On a camera drone with four coaxial rotor pairs, each of eight rings holds one motor and guards one 178 mm propeller; 320 are needed a year, half for the upper tier and half for the lower. Measured from the motor's axis, with 0 degrees toward the body, the motor's foot has four M3 threads on a 19 mm circle, the first at 45 degrees, around an 8 mm shaft retainer, M3 screws with 5 mm spacers join the ring to the body at 97 mm radius at 0 and ±25 degrees, and 5 mm posts with M3 threads meet it at the same radius at 80, 160 and 240 degrees in one tier and 120, 200 and 280 in the other, counted anticlockwise from above on the drone's left side and clockwise on its right. Thrust reaches 19 N along the axis, the rim takes knocks, three 2 mm motor leads must reach the body, and the nearest ring's axis is 225 mm away.

The two sets of post angles are mirror images: 80, 160 and 240 become 280, 200 and 120 when the plate is turned over. So one flat part serves both tiers. It is laser-cut from 3 mm 7075-T6, whose high yield suits a rim that gets knocked, then drilled and anodised.

The rim is 188 mm inside, which leaves the blades 5 mm, and 6 mm wide. Round bosses of 9 and 11 mm give the body screws enough metal, and still stay 3.5 mm outside the blades.

Three spokes carry the 30 mm hub. The inboard one is widest, 10 mm tapering to 8, because it leads straight to the body; the motor leads are tied along it. If it took all the thrust alone, the stress near the rim would be 19 x 90 / 12.2 = 140 MPa, well under a yield of about 500. The other two taper from 8 to 5 mm. A 9 mm hole clears the shaft retainer.

The model, in FreeCAD:

```python
"""Ring. Rim, three spokes and motor hub. The inboard spoke lies along +x; turned over, one plate serves all eight places."""

import FreeCAD as App
import Part
from FreeCAD import Vector
from math import cos, sin, acos, atan2, radians, degrees, sqrt

MEDIUM = 3
M3_CLEAR = 3.2
RING_R, RIM_W, RING_T = 97, 6, MEDIUM       # middle of the rim, its width and thickness
HUB_D, HUB_HOLE = 30, 9
MOTOR_PCD = 19                      # standard foot of 28 mm motors, 4 x M3
MAIN_SPOKE, SIDE_SPOKE = (10, 8), (8, 5)    # width at the axis and at the rim
SPOKE_BLEND, HUB_BLEND = 4, 8
POST_STEP = 40                      # degrees between posts of both tiers, counted from the inboard spoke; a ring takes every second one
UPPER_POSTS = [POST_STEP * n for n in (2, 4, 6)]
EAR_ANGLE, EAR_D, ROOT_D = 25, 9, 11        # where a ring is bolted to its deck


def polar(r, angle):
    return Vector(r * cos(radians(angle)), r * sin(radians(angle)), 0)


def arc(r, start, end):
    """Arc about the axis, counterclockwise from start to end."""
    a = degrees(atan2(start.y, start.x))
    sweep = (degrees(atan2(end.y, end.x)) - a) % 360
    return Part.Arc(start, polar(r, a + sweep / 2), end)


def blend(centre, r, start, end):
    middle = ((start + end) * 0.5 - centre).normalize()
    return Part.Arc(start, centre + middle * r, end)


def boss(angle, r, rim_r, side):
    """Boss on the rim with its two blends; side is 1 outside the rim, -1 inside."""
    reach = rim_r + side * SPOKE_BLEND
    turn = degrees(acos((reach**2 + RING_R**2 - (r + SPOKE_BLEND)**2) / (2 * reach * RING_R)))
    middle = polar(RING_R, angle)
    c1, c2 = polar(reach, angle - turn), polar(reach, angle + turn)
    p1 = middle + (c1 - middle).normalize() * r
    p2 = middle + (c2 - middle).normalize() * r
    return [
        blend(c1, SPOKE_BLEND, polar(rim_r, angle - turn), p1),
        Part.Arc(p1, polar(RING_R + side * r, angle), p2),
        blend(c2, SPOKE_BLEND, p2, polar(rim_r, angle + turn)),
    ]


def rim_edge(r, start, bosses, end):
    edges = []
    for b in bosses:
        edges += [arc(r, start, b[0].StartPoint)] + b
        start = b[-1].EndPoint
    return edges + [arc(r, start, end)]


def spoke_side(angle, widths, side):
    """One side of a spoke, from the hub to the rim, with its blends."""
    root, tip = widths
    foot = polar(side * root / 2, angle + 90)
    end = polar(RING_R, angle) + polar(side * tip / 2, angle + 90)
    along = (end - foot).normalize()
    out = Vector(-along.y, along.x, 0) * side

    def corner(r, circle_r, reach):
        q = foot + out * r
        s = q.dot(along)
        t = sqrt(s**2 - q.dot(q) + reach**2) - s
        centre = q + along * t
        return centre, centre * (circle_r / reach), foot + along * t

    hub_centre, on_hub, p1 = corner(HUB_BLEND, HUB_D / 2, HUB_D / 2 + HUB_BLEND)
    rim_centre, on_rim, p2 = corner(SPOKE_BLEND, inner, inner - SPOKE_BLEND)
    return [
        blend(hub_centre, HUB_BLEND, on_hub, p1),
        Part.LineSegment(p1, p2),
        blend(rim_centre, SPOKE_BLEND, p2, on_rim),
    ]


def plate(edges):
    wire = Part.Wire([e.toShape() for e in edges])
    return Part.Face(wire).extrude(Vector(0, 0, RING_T))


def hole(d, position):
    return Part.makeCylinder(d / 2, RING_T + 2, position - Vector(0, 0, 1))


inner, outer = RING_R - RIM_W / 2, RING_R + RIM_W / 2
ears = [polar(RING_R, a) for a in (-EAR_ANGLE, EAR_ANGLE)]

# outline with the two ears and the root of the inboard spoke
first, *others = [boss(a, d / 2, outer, 1) for a, d in ((-EAR_ANGLE, EAR_D), (0, ROOT_D), (EAR_ANGLE, EAR_D))]
ring = plate(first + rim_edge(outer, first[-1].EndPoint, others, first[0].StartPoint))

# windows between the spokes
spokes = ((0, MAIN_SPOKE), (120, SIDE_SPOKE), (240, SIDE_SPOKE))
cuts = []
for n, ear_angles in enumerate(([EAR_ANGLE], [], [-EAR_ANGLE])):
    one = spoke_side(*spokes[n], 1)
    two = spoke_side(*spokes[(n + 1) % 3], -1)
    bosses = [boss(a, EAR_D / 2, inner, -1) for a in ear_angles]
    rim = rim_edge(inner, one[-1].EndPoint, bosses, two[-1].EndPoint)
    hub = arc(HUB_D / 2, one[0].StartPoint, two[0].StartPoint)
    cuts.append(plate(one + rim + two[::-1] + [hub]))

# holes
cuts.append(hole(HUB_HOLE, Vector(0, 0, 0)))
cuts += [hole(M3_CLEAR, polar(MOTOR_PCD / 2, 45 + 90 * n)) for n in range(4)]
cuts += [hole(M3_CLEAR, p) for p in ears + [polar(RING_R, a) for a in [0] + UPPER_POSTS]]

result = ring.cut(cuts)
Part.show(result)
```
